Twelve of each loader's track wheels turn on fixed axles, so we need 3,600 a year.

An axle stands between two frame plates, 1.2 thick, whose inner faces are 20.0 mm apart. Each plate has a 2.2 mm hole for an M2 x 4 screw from outside, and the axle should also hold the plates at that distance. The wheel turns on two ball bearings, 3 bore x 7 x 3 wide. Measured from the middle, each occupies 5.6 to 8.6 mm, and its inner ring has to be kept from moving inward. Between the bearings the wheel is bored 5.5 mm.

In the worst case the loader tips over one wheel and puts 40 N on it. Expect damp sand.

At 3,600 a year this is a job for an automatic lathe, so I choose free-cutting steel 11SMnPb30, blackened against damp.

The shaft is 3 mm across to suit the bearings and 20 mm long, so its end faces set the distance between the plates. A 4.2 mm collar, 11.2 mm long, stands between the bearings as a shoulder for both inner rings. It leaves 0.65 mm all round in the wheel's bore.

Both ends have M2 threads 4 mm deep; the screws enter 2.8 mm. The drillings end well short of each other and leave the middle solid.

The weak place is under a bearing, where the thread leaves a 3 mm tube with a 2 mm hole. Half the load, 20 N, acts 2.9 mm from the plate: 58 N·mm over 2.1 mm³ gives 27 MPa.

Small end chamfers help the bearings on.

The part in OpenSCAD (millimetres):

```openscad
// Axle.

$fn = 96;

FRAME_IN = 10;
BEARING_BORE = 3;
BEARING_Y = 5.6;
AXLE_COLLAR = 4.2;
AXLE_CHAMFER = 0.15;
THREAD = 2;
THREAD_DEPTH = 4;
TAP_DRILL = 1.6;
TAP_DEPTH = 5.2;
eps = 0.01;

// A round bar along z, centred, with chamfered ends.
module bar(d, h, c) {
    r = d / 2;
    rotate_extrude()
        polygon([
            [0, -h / 2], [r - c, -h / 2], [r, -h / 2 + c],
            [r, h / 2 - c], [r - c, h / 2], [0, h / 2]
        ]);
}

// A stepped hole up from the origin, with a drill point at its end.
module tapped_hole() {
    tip = TAP_DEPTH + TAP_DRILL / 2 / tan(59);
    rotate_extrude()
        polygon([
            [0, -eps], [THREAD / 2, -eps], [THREAD / 2, THREAD_DEPTH],
            [TAP_DRILL / 2, THREAD_DEPTH], [TAP_DRILL / 2, TAP_DEPTH], [0, tip]
        ]);
}

module axle() {
    difference() {
        union() {
            bar(BEARING_BORE, 2 * FRAME_IN, AXLE_CHAMFER);
            cylinder(d = AXLE_COLLAR, h = 2 * BEARING_Y, center = true);
        }
        for (way = [0, 1])
            mirror([0, 0, way])
                translate([0, 0, -FRAME_IN])
                    tapped_hole();
    }
}

axle();
```
